- Job: a seat on the side of an orchard robot's body, where one of the tray's ten hanging lugs is bolted on.
- Datum: the bolt's axis, square to the body wall.
- Wall: 2 mm steel, upright. An M10 weld nut sits behind it, its collar in a 12.5 mm hole.
- Lug: 50 mm wide, 4 mm thick. It lies flat from 18 mm below the axis upward, and is held by an M10 screw.
- The lid's lip hangs beside the wall. It reaches 3.5 mm out from the wall's face, and its lower edge is 31 mm above the axis. The lug must pass it with at least 2 mm to spare.
- Load: 2.2 kN downward (tray and load of 360 kg, at 2.5 g, on four of the ten lugs).
- Outdoors, wet and muddy.
- 300 a year.

The lug has to stand at least 5.5 mm off the wall to pass the lid's lip. A 6 mm plate does that and leaves 2.5 mm.

The same plate stiffens the thin wall. If the screw slips and bears on its hole, 2,200 N on 10 × 6 mm is 37 MPa.

I make it 50 mm wide, as the lug is, and 40 mm high. Its top then ends 11 mm below the lip, and the lug has a broad seat round the bolt. The 11 mm hole leaves 0.5 mm all round the M10 screw, so that it still finds its nut if the pad is welded on slightly off the nut's axis. The play for ten lugs that must all find their nuts is in the lugs' own 11 mm holes.

It is laser cut from mild steel, which welds readily to the wall. The corners have a 5 mm radius, so the weld can run round without a stop. It is tumbled to take off the burr, and powder coated with the body.

The part in CadQuery (millimetres):

```python
"""Bed pad."""

import cadquery as cq

PAD_T = 6
LUG_W = 50
CLEAR = {3: 3.4, 4: 4.5, 5: 5.5, 6: 6.6, 8: 9, 10: 11}

result = (
    cq.Workplane("XY")
    .rect(LUG_W, 40)
    .extrude(PAD_T)
    .edges("|Z")
    .fillet(5)
    .faces(">Z")
    .workplane(origin=(0, 0, PAD_T))
    .hole(CLEAR[10])
)
```
